Under the front of a robot arm, this part holds the hub that turns the tool shaft, in two 7908 angular contact bearings (40 × 62 × 12 mm). With the arm's underside as zero, the arm's floor is 8 mm thick with a 70 mm hole and six M4 clearance holes on an 80 mm circle; the bearings must lie at −20 to −8 and −4 to 8, the hub's 70 mm flange turns between −21 and −30, and a 64 mm nut flange on it ends at −37. The tool can push sideways with 230 N as far down as −350, the part is in plain view above the product, and the yearly number is 150.

Everything here is round, so I turn it from 6061 bar and anodise it black. The top forms a spigot, 69.96 mm across and 8 high, that centres the housing in the arm's floor and surrounds the upper bearing with a 4 mm wall.

A ledge 4 mm thick with a 57 mm bore separates the bearings and takes the thrust of both outer rings. The seats are 61.98 mm, a light press, because aluminium grows more than the rings when warm.

Below, a 73 mm skirt runs down to −37. It hides the hub and nut flanges and leaves the hub 1.5 mm of running gap. The outside is 90 mm, which gives the six M4 threads, 10 deep, room on their circle.

If this joint took all of the side load, it would see 230 × 0.35 = 80.5 N m, or 4 × 80.5 / (6 × 0.08) = 670 N on the worst screw. M4 carries that easily.

The model, in FreeCAD:

```python
"""Roll housing."""

import math
import FreeCAD as App
import Part
from FreeCAD import Vector

SLIP = 0.04  # off a pilot's diameter
SEAT = 0.02
LEAD_IN = 0.5
PITCH = {3: 0.5, 4: 0.7, 5: 0.8}  # screws go in with medium threadlocker
DRILL_POINT = 140


def circle(d, count, start=0):
    angles = [math.radians(start + 360 * k / count) for k in range(count)]
    return [Vector(d / 2 * math.cos(a), d / 2 * math.sin(a), 0) for a in angles]


def half_section(corners):
    """Half of a turned section from (diameter, z) corners; a third value chamfers the corner."""
    points = [Vector(c[0] / 2, 0, c[1]) for c in corners]
    outline = []
    for i, corner in enumerate(corners):
        p = points[i]
        if len(corner) > 2:
            for neighbour in (points[i - 1], points[(i + 1) % len(points)]):
                along = neighbour - p
                outline.append(p + along * (corner[2] / along.Length))
        else:
            outline.append(p)
    return Part.Face(Part.makePolygon(outline + [outline[0]]))


def turned(profile):
    return half_section(profile).revolve(Vector(0, 0, 0), Vector(0, 0, 1), 360)


def tapped_hole(size, depth):
    """Blind tapped hole, down from z = 0."""
    core = size - PITCH[size]
    deep = depth + 3 * PITCH[size]  # how deep the drill's full diameter goes
    tip = deep + core / 2 / math.tan(math.radians(DRILL_POINT / 2))
    return turned([(0, 0), (size, 0), (size, -depth), (core, -depth), (core, -deep), (0, -tip)])


HUB_BEARING_OUTSIDE = 62
HUB_BEARING_WIDTH = 12
HUB_SEAT = HUB_BEARING_OUTSIDE - SEAT
DECK = 8

HOUSING_D = 90
HOUSING_HEIGHT = 37
HOUSING_SPIGOT = 70
HOUSING_SKIRT = 73
HOUSING_LEDGE = 4
HOUSING_LEDGE_D = 57
HOUSING_PCD = 80
HOUSING_COUNT = 6

LOWER_HUB_BEARING = DECK - 2 * HUB_BEARING_WIDTH - HOUSING_LEDGE
HOUSING_PROFILE = [
    (HOUSING_SKIRT, -HOUSING_HEIGHT, LEAD_IN),
    (HOUSING_D, -HOUSING_HEIGHT, 1),
    (HOUSING_D, 0, LEAD_IN),
    (HOUSING_SPIGOT - SLIP, 0),
    (HOUSING_SPIGOT - SLIP, DECK, LEAD_IN),
    (HUB_SEAT, DECK, LEAD_IN),
    (HUB_SEAT, DECK - HUB_BEARING_WIDTH),
    (HOUSING_LEDGE_D, DECK - HUB_BEARING_WIDTH),
    (HOUSING_LEDGE_D, LOWER_HUB_BEARING + HUB_BEARING_WIDTH),
    (HUB_SEAT, LOWER_HUB_BEARING + HUB_BEARING_WIDTH),
    (HUB_SEAT, LOWER_HUB_BEARING, LEAD_IN),
    (HOUSING_SKIRT, LOWER_HUB_BEARING),
]

hole = tapped_hole(4, 10)
HOUSING_HOLES = [hole.translated(at) for at in circle(HOUSING_PCD, HOUSING_COUNT, 30)]

result = turned(HOUSING_PROFILE).cut(HOUSING_HOLES)
Part.show(result)
```
